Under a chamber at 200 °C lies a steel deck with wiring below it. The space between needs insulating. Sizes are from the deck's centreline, and from the front end of the space.

- Space: 228 wide, 277 long. The clamping straps under the chamber leave 21.8 of height.
- Four legs, 30 wide, at ±55: from 3 to 21.5 and from 256.3 to 274.8.
- Wire grommets, 13 across: (+107, 27), (±107, 122), (±107, 270).
- Studs with nuts hang from above at (±48, 62) and (±48, 182). They reach down to 13.2 above the deck; washers are 9 across.
- Screw tips rise 5 from the deck at (0, 107) and (0, 137).
- Cable-tie loops, 2 high and within a 12 circle: (-56, 45), (56, 80), (56, 165), (15, 195), (±72, 122), (85, 235).
- It is laid on the deck before the chamber.
- 400 per year.

Ceramic fibre board takes 200 °C, keeps its shape and can be laid in place as one piece. A 20 mm board uses most of the 21.8 mm and leaves 1.8 mm under the straps, so it never holds the chamber up.

Legs and wires need full-depth openings. The leg notches are 34 mm wide and 24.5 mm deep, open at the board's ends, with about 2 mm or more round each leg. Grommets get 16 mm notches that open at the long edges. Open notches let the board drop in without threading anything through it. Every corner has a 4 mm radius for the router.

Studs, screw tips and cable ties need only blind pockets, so the insulation isn't pierced there. All are 14.3 mm across and 8 mm deep. The studs enter 6.8 mm, which leaves 1.2 mm. Pockets are sunk from both sides, and even one above another would leave 4 mm of board.

CAD program (CadQuery, mm):

```python
"""Floor insulation. Notched for legs and grommets; blind pockets take studs, screw tips and cable ties.

The front end of the space is at y = 55, and the top of the deck at z = 0.
"""

import cadquery as cq

BOARD = 25
THIN_BOARD = 20
SIDES = (-1, 1)
MID_Y = 177
SUPPORT_L = 30
SUPPORT_W = 18.5
SUPPORT_X = 55
STRAP_PITCH = 120
STUD_PITCH = 96
SENSOR_OFF = 95
CUT_OUT_Y = MID_Y - SENSOR_OFF
STRAP_Y = [MID_Y + s * STRAP_PITCH / 2 for s in SIDES]
LAG_Y = 55
LAG_L = 297
SHIELD_X = 139
GROMMET_X = 107
GROMMET_Y = 325
GROMMETS = [(GROMMET_X, CUT_OUT_Y), *[(s * GROMMET_X, y) for s in SIDES for y in (MID_Y, GROMMET_Y)]]
BLOCK_SCREWS = [(0, MID_Y - 15), (0, MID_Y + 15)]
CONTROL_X = 56
TIES = [(-CONTROL_X, 100, 0), (CONTROL_X, 135, 0), (CONTROL_X, 220, 0), (15, 250, 0),
        (-72, MID_Y, 90), (72, MID_Y, 90), (85, 290, 0)]  # place and angle


def pierced(plane, places, d, reach=3):
    """Round cutters that reach equally far to both sides of the plane."""
    return plane.pushPoints(places).circle(d / 2).extrude(reach, both=True)


LAG_X, LAG_END = SHIELD_X - BOARD, LAG_Y + LAG_L - THIN_BOARD
LAG_R = 4
LAG_POCKET = (14.287, 8)
LAG_POCKETS = {"-Z": BLOCK_SCREWS + [tie[:2] for tie in TIES], "+Z": [(s * STUD_PITCH / 2, y) for s in SIDES for y in STRAP_Y]}

legs = (
    cq.Workplane("XY")
    .pushPoints([(s * SUPPORT_X, y) for s in SIDES for y in (LAG_Y, LAG_END)])
    .rect(SUPPORT_L + 4, 2 * SUPPORT_W + 12)
    .extrude(THIN_BOARD)
)
grommets = cq.Workplane("XY").pushPoints(GROMMETS).rect(16, 16).extrude(THIN_BOARD)

floor = (
    cq.Workplane("XY")
    .center(0, (LAG_Y + LAG_END) / 2)
    .rect(2 * LAG_X, LAG_END - LAG_Y)
    .extrude(THIN_BOARD)
    .cut(legs)
    .cut(grommets)
    .edges("|Z")
    .fillet(LAG_R)
)
for z, places in zip((0, THIN_BOARD), LAG_POCKETS.values()):
    floor = floor.cut(pierced(cq.Workplane("XY").workplane(offset=z), places, *LAG_POCKET))

result = floor
```
